- In an air cylinder's piston, this ring closes round a fixed pipe near the end of the stroke. The air in front of the piston is then trapped and slows it.
- When the piston starts back, fresh air arrives through the pipe, behind the ring, and must get past it freely.
- Pipe: 5 mm, with a nose tapering to 4.2 mm. It may arrive up to 0.5 mm off the axis.
- Groove in the piston: 9 mm across and 2.5 mm long. Its front opening is 7.6 mm and its rear opening 6.2 mm.
- Supply up to 8 bar, arrival at up to 1 m/s, oil mist.
- 3,000 pieces a year.

The ring can be its own check valve if it floats. It is 2.1 mm long in a 2.5 mm groove. Trapped air pushes it back, and a narrow land, 0.4 mm wide, seats on the groove's rear wall. Fresh air pushes it forward, off that wall.

It must not seal at the front as well. Four lugs, 8.6 mm across, stop it there and keep it behind the 7.6 mm opening. The body between them is only 7.6 mm across and 1.5 mm thick, so air passes through four gaps 3 mm wide.

A bead of 4.6 mm grips the pipe by 0.2 mm all round. In front of it the hole flares to 5.8 mm, so a 4.2 mm nose finds its way in from (5.8 - 4.2) / 2 = 0.8 mm off the axis.

It is compression moulded in nitrile rubber, parted on the front of the body, clear of bead and land.

The part in build123d (millimetres):

```python
"""Cushion seal. A floating check seal, with its lugs to the chamber (+z). Trapped air presses its back (z = 0) on the groove's wall; fresh air lifts it off, and passes round it between the lugs."""

from build123d import *

EDGE = 0.4  # how much the hole's radius widens from the bead to the back
PIPE_D = 5
CUSHION_GROOVE, CUSHION_FLOAT = (9, 2.5), (0.2, 0.4)  # the cushion seal's groove; its room there, outward and along
CUSHION_D, CUSHION_T, CUSHION_LAND, CUSHION_RELIEF = 7.6, 1.5, 0.4, 0.1  # its body; the land on its back
CUSHION_SQUEEZE, CUSHION_BEAD, CUSHION_FLARE = 0.2, 0.3, 0.6  # the bead that grips the pipe, and its lead-in
CUSHION_LUGS, CUSHION_GAP = 4, 3  # the lugs that keep it in the groove, and the air's way between them

outer, length = CUSHION_GROOVE[0] / 2 - CUSHION_FLOAT[0], CUSHION_GROOVE[1] - CUSHION_FLOAT[1]
body, bead, edge = CUSHION_D / 2, PIPE_D / 2 - CUSHION_SQUEEZE, CUSHION_T - CUSHION_FLARE
with BuildPart() as seal:
    with BuildSketch(Plane.XZ):
        Polygon((bead + EDGE, CUSHION_RELIEF), (body - CUSHION_LAND, 0), (body, 0), (body, CUSHION_T),
                (bead + CUSHION_FLARE, CUSHION_T), (bead, edge), (bead, edge - CUSHION_BEAD), align=None)
    revolve(axis=Axis.Z)
    with BuildSketch():
        Circle(outer)
        Circle(body - CUSHION_LAND, mode=Mode.SUBTRACT)
        with PolarLocations(body, CUSHION_LUGS):
            Rectangle(outer, CUSHION_GAP, mode=Mode.SUBTRACT)
    extrude(amount=length)

result = seal.part
```
